A hoverbike's rider leans his left elbow on this rest, with up to 417 N, half his weight. It covers the inner end of a 30 mm square tube that runs across the craft: from a datum on the tube's axis, with x inboard, the tube comes in from outboard and ends at x = 50 mm, its top wall has 3.3 mm pilots for 4.2 mm tapping screws at x = ±28 mm, and a 20 mm square arm at the same height leaves its front face at x = 0, angled 30° inboard. Motor leads leave through the tube's underside in a grommet whose rim begins at x = −65.5 mm and must stay clear; the halls are dry, and two rests a year are needed.

An elbow needs a broad rounded top, while the tube below has a raw end and a side arm. A hollow hood covers all of it, and printing in PA12 gives that shape without a mould.

The hood is 120 × 70 mm and 60 mm high, with 3 mm walls and 14 mm outer radii. Its top is 22 mm above the tube. Two 14 mm bosses reach down from the roof to the tube and carry the elbow: even with all 417 N on one, its 90 mm² see 4.6 MPa. Each boss has a 9 mm well, so the tops of the screw heads lie 14.5 mm below the surface, away from the skin.

The outboard end is cut out for the tube with 0.3 mm each side, and the front for the angled arm with 0.5 mm each side. Both cuts are open at the bottom, so the rest drops on from above. It ends 5.5 mm short of the leads' grommet.

The model, in OpenSCAD:

```openscad
/*
Left elbow rest.

A hood over the 30 mm tube's inner end; the origin lies on that tube's axis.
x points inboard.
*/

$fn = 96;

TUBE = 30;
HALF = TUBE / 2;
LIGHT_TUBE = 20;
STICK_ROOT_X = 255;
STICK_SWEEP = 30;
PRINT_WALL = 3;
REST_X = 255;
REST_L = 120;
REST_W = 70;
REST_Z0 = -23;
REST_Z1 = 37;
REST_R = 14;
REST_SCREWS = [-28, 28];
eps = 0.01;

// An upright post with a domed top, standing on z = 0.
module domed_post(r, h) {
    rotate_extrude()
        union() {
            square([r, h - r]);
            translate([0, h - r])
                intersection() {
                    circle(r);
                    square(r);
                }
        }
}

// A block with rounded sides and top, and a flat bottom at z0.
module hood(inset, z0) {
    r = REST_R - inset;
    x = REST_L / 2 - inset - r;
    y = REST_W / 2 - inset - r;
    hull()
        for (sx = [-1, 1], sy = [-1, 1])
            translate([sx * x, sy * y, z0])
                domed_post(r, REST_Z1 - inset - z0);
}

module at_screws(z) {
    for (x = REST_SCREWS)
        translate([x, 0, z])
            children();
}

// Here x points outboard; mirrored for the left, it points inboard.
module right_elbow_rest() {
    difference() {
        union() {
            difference() {
                hood(0, REST_Z0);
                hood(PRINT_WALL, REST_Z0 - eps);
            }
            at_screws(HALF)
                cylinder(d = 14, h = REST_Z1 - HALF - 1);
        }

        // Screw heads and shanks
        at_screws(HALF + 4)
            cylinder(d = 9, h = REST_Z1);
        at_screws(HALF - eps)
            cylinder(d = 4.8, h = 4 + 2 * eps);

        // Slot for the tube
        translate([REST_L / 2 - TUBE / 2, -(TUBE + 0.6) / 2, HALF - 2 * TUBE])
            cube([TUBE, TUBE + 0.6, 2 * TUBE]);

        // Slot for the swept light tube
        translate([STICK_ROOT_X - REST_X, HALF, LIGHT_TUBE / 2 + 0.5])
            rotate([0, 0, STICK_SWEEP])
                translate([-(LIGHT_TUBE + 1) / 2, 25 - 44 / 2, -2 * TUBE])
                    cube([LIGHT_TUBE + 1, 44, 2 * TUBE]);
    }
}

mirror([1, 0, 0])
    right_elbow_rest();
```
